Hinge block for the folding wing of a drone's spray boom. It also passes the spray liquid, at up to 6 bar, from a hose into the wing.

Datum: the pivot's axis at mid-height, x along the wing, z up. Two plates lie 25.2 mm apart, with a 1.6 mm washer on each inside face, and an M6 bolt passes through. The plates end 15 mm outboard of it; when the wing is folded, their slanting edge reaches x = 23.2 at y = 11, on the post's side. The wing is a 16 mm tube that rises 11°; its axis passes through the datum and it starts 40 mm out. The hose elbow screws in from below at x = 26, with an M8 thread 10 mm long.

A 10 mm round post stops the wing. Seen from the wing it stands at (-16, 16) when open and at (16, 16) when folded, or mirrored on the other side of the aircraft. One design for both sides: 400 a year. Allow 20 N at the wing's tip, 486 mm out.

Pivot, angled socket and liquid passage meet in one small block, so I mill it from 6061-T6. Hard anodising protects the passage, which is short.

The body is 22 mm high, which fills the space between the washers. It is also 22 mm wide, so its side lies 11 mm from the pivot and meets the post flat at both ends of the swing. The tail runs 20 mm back because the open wing touches the post 16 mm behind the pivot. The block is symmetrical from side to side and fits left and right.

Past the plates a 21 mm round nose rises at 11°. Its 16.1 mm bore holds 20 mm of tube, with a gap for bonding. At its mouth 20 N × 426 mm = 8.5 N·m makes about 14 MPa.

An 8 mm passage runs back from the tube to meet the M8 port, which is threaded 11 mm deep.

The model, in build123d:

```python
"""Wing root."""

import math
from build123d import *

BOND = 0.1
BOOM_RISE = 11
WING_ROOT, WING_TAIL, WING_KNEE, WING_NOSE, WING_SEAT, WING_PIVOT_D, BARB_X = 22, 20, 22, (38, 60), 40, 6.05, 26
WING_D = 16
CUT = Mode.SUBTRACT
TAP_DRILL = {3: 2.5, 4: 3.3, 5: 4.2, 6: 5, 8: 6.8}
UP, DOWN = (0, 0, 1), (0, 0, -1)
ALONG_Y = Plane.XZ  # sketch x, y = x, z; its normal is -y


def sin(angle):
    return math.sin(math.radians(angle))


def cos(angle):
    return math.cos(math.radians(angle))


def outline(corners, plane=Plane.XY):
    """A sketch of straight lines; a third number rounds that corner."""
    if sum(a[0] * b[1] - a[1] * b[0] for a, b in zip(corners, corners[1:] + corners[:1])) < 0:
        corners = corners[::-1]
    with BuildSketch(plane) as sketch:
        with BuildLine():
            Polyline(*[c[:2] for c in corners], close=True)
        make_face()
        for x, y, *radius in corners:
            if radius:
                fillet(sketch.vertices().sort_by_distance((x, y, 0))[0], radius[0])
    return sketch.sketch


def prism(corners, start, end, plane=Plane.XY, mode=Mode.ADD, taper=0):
    extrude(outline(corners, plane.offset(start)), abs(end - start), dir=plane.z_dir * (end - start), taper=taper, mode=mode)


def turned(profile, at=(0, 0, 0), way=UP, mode=Mode.ADD):
    """Revolves (radius, height) corners about the line through at."""
    across = Plane(at, z_dir=way).x_dir
    revolve(outline(profile, Plane(at, x_dir=across, z_dir=across.cross(Vector(way)))), Axis(at, way), mode=mode)


def rod(diameter, at, way, length, mode=Mode.ADD):
    extrude(Face(Wire.make_circle(diameter / 2, Plane(at, z_dir=way))), length, dir=way, mode=mode)


def hole(diameter, at, way, depth, lead=0):
    """A flat-bottomed hole, with a lead-in chamfer at its mouth."""
    r = diameter / 2
    turned([(0, 0), *([(r + lead, 0), (r, lead)] if lead else [(r, 0)]), (r, depth), (0, depth)], at, way, CUT)


def tapped(size, at, way, depth):
    """A blind thread, drilled half a diameter deeper."""
    hole(size, at, way, depth)
    hole(TAP_DRILL[size], at, way, depth + size / 2)


WING_WAY = (cos(BOOM_RISE), 0, sin(BOOM_RISE))


def on_wing(along, above=0):
    """(x, z) of a point of the rising wing, from its pivot."""
    return along * cos(BOOM_RISE) - above * sin(BOOM_RISE), along * sin(BOOM_RISE) + above * cos(BOOM_RISE)


half, (start, end) = WING_ROOT / 2, WING_NOSE
mouth = Vector(WING_WAY) * end
with BuildPart() as root:
    prism([(-WING_TAIL, -half, 2), ((start + half * sin(BOOM_RISE)) / cos(BOOM_RISE), -half), on_wing(start, half), on_wing(start - 6, half), (WING_KNEE, half, 8), (-WING_TAIL, half, 2)], -half, half, ALONG_Y)
    rod(WING_ROOT - 1, Vector(WING_WAY) * start, WING_WAY, end - start)
    hole(WING_D + BOND, mouth, -Vector(WING_WAY), end - WING_SEAT, lead=0.5)
    hole(8, mouth, -Vector(WING_WAY), end - BARB_X + 3)
    tapped(8, (BARB_X, 0, -half), UP, 11)
    hole(WING_PIVOT_D, (0, 0, half), DOWN, WING_ROOT)

result = root.part
```
